The lower blade of a 3 m shear sits on a long upright plate, which bows forward under the cut. A brace in front of it must let the fitter push its middle back, and also carry the feed table. x is from mid-length, y forward from the plate's front face, depth from the table's underside.

- Adjuster: M16 stud at x = 0, depth 59, ending at y = 202. Its nut pushes on a sleeve, 25 mm across and 40 long, fixed to the brace. Allow 6.1 kN, the whole cutting force.
- Table: 4 mm plate out to y = 291, loaded by 37 kg of sheet and 1.5 kN from a hold-down.
- Clear two bars under the table: one to y = 60, depth 30, x = ±1,050; one from y = 241, depth 25, x = ±1,000.
- Slide seats on the plate begin at x = ±1,590.
- Yearly need: 100.

The plate needs a push at mid-length that reacts at its ends. A shallow bow does that: the nut pushes the bow forward and the plate back, and the bow works in tension.

It is a laser-cut strip of S235, 10 x 78 mm, kinked four times on the brake. The legs lie at 8.3 degrees, so 6.1 kN puts 6.1 / (2 x sin 8.3°) = 21 kN into each, or 27 MPa over 780 mm².

The strip stands on edge directly under the table and supports it. Its 78 mm depth takes the sleeve's whole face, which ends at a depth of 71.5 mm.

At the crown a 76 mm flat seats the sleeve. The flat's inner face is at y = 215, beyond the stud's end, and its front face at 225 leaves 16 mm to the front bar. The legs pass the rear bar's ends with 8 mm to spare.

Flat feet 56 mm long are welded to the plate and end 12 mm short of the slide seats.

CAD program (build123d, mm):

```python
"""Carrier brace. The deflection compensator: a bow that carries the table, and whose stud sets the blade gap at mid-length.

y = 0 is the plate's front face, but y runs to the rear here, so the bow lies at negative y.
z = 0 is the strip's lower edge, 78 below the table's underside, and z runs up.
"""

from math import radians, sin, tan
from build123d import *

CUT_Y = 45
CARRIER_T = 20
TABLE_Z = 827
CARRIER_FRONT = CUT_Y - CARRIER_T
TABLE_T = 4
BOW_Y = -195
BOW_T = 10
BOW_LOW = 745
BOW_HALF = 1578
BOW_KINK = 1520
BOW_CROWN = 40
BOW_H = TABLE_Z - TABLE_T - BOW_LOW
BOW_BEND = 20


def outline(points):
    """A face through the points; a third number rounds that corner."""
    corners, turns = [Vector(*p[:2]) for p in points], []
    for k, (point, corner) in enumerate(zip(points, corners)):
        if len(point) == 2 or not point[2]:
            turns.append([corner])
            continue
        back, on = (corners[k - 1] - corner).normalized(), (corners[(k + 1) % len(corners)] - corner).normalized()
        half, r = radians(back.get_angle(on)) / 2, point[2]
        turns.append([corner + back * (r / tan(half)), corner + (back + on).normalized() * (r / sin(half) - r), corner + on * (r / tan(half))])
    edges = []
    for turn, following in zip(turns, turns[1:] + turns[:1]):
        if len(turn) == 3:
            edges.append(Edge.make_three_point_arc(*turn))
        if (following[0] - turn[-1]).length > 1e-6:
            edges.append(Edge.make_line(turn[-1], following[0]))
    return Face(Wire(edges))


def folded(line, t, r):
    """The section of sheet t thick along its middle line, bent at inner radius r."""
    points = [Vector(*p) for p in line]
    ways = [(b - a).normalized() for a, b in zip(points, points[1:])]
    skins = {1: [], -1: []}
    for point, before, after in zip(points, ways[:1] + ways, ways + ways[-1:]):
        across = Vector(0, 0, 1).cross(before + after) * (t / 2 / (1 + before.dot(after)))
        turn = before.cross(after).Z
        for side, skin in skins.items():
            corner = point + across * side
            skin.append((corner.X, corner.Y, 0 if abs(turn) < 1e-9 else r if turn * side > 0 else r + t))
    return outline(skins[-1] + skins[1][::-1])


def prism(sketch, axis, start, end, mode=Mode.ADD):
    """Extrudes the sketch along an axis. It is drawn in (y, z) for x, in (x, z) for y, in (x, y) for z."""
    plane = {"x": Plane.YZ.offset(start), "y": Plane.XZ.offset(-end), "z": Plane.XY.offset(start)}[axis]
    extrude(plane * sketch, amount=end - start, dir=plane.z_dir, mode=mode)


with BuildPart() as p:
    half = [(BOW_HALF, -BOW_T / 2), (BOW_KINK, -BOW_T / 2), (BOW_CROWN, BOW_Y - CARRIER_FRONT)]
    prism(folded([(-x, y) for x, y in half] + half[::-1], BOW_T, BOW_BEND), "z", 0, BOW_H)

result = p.part
```
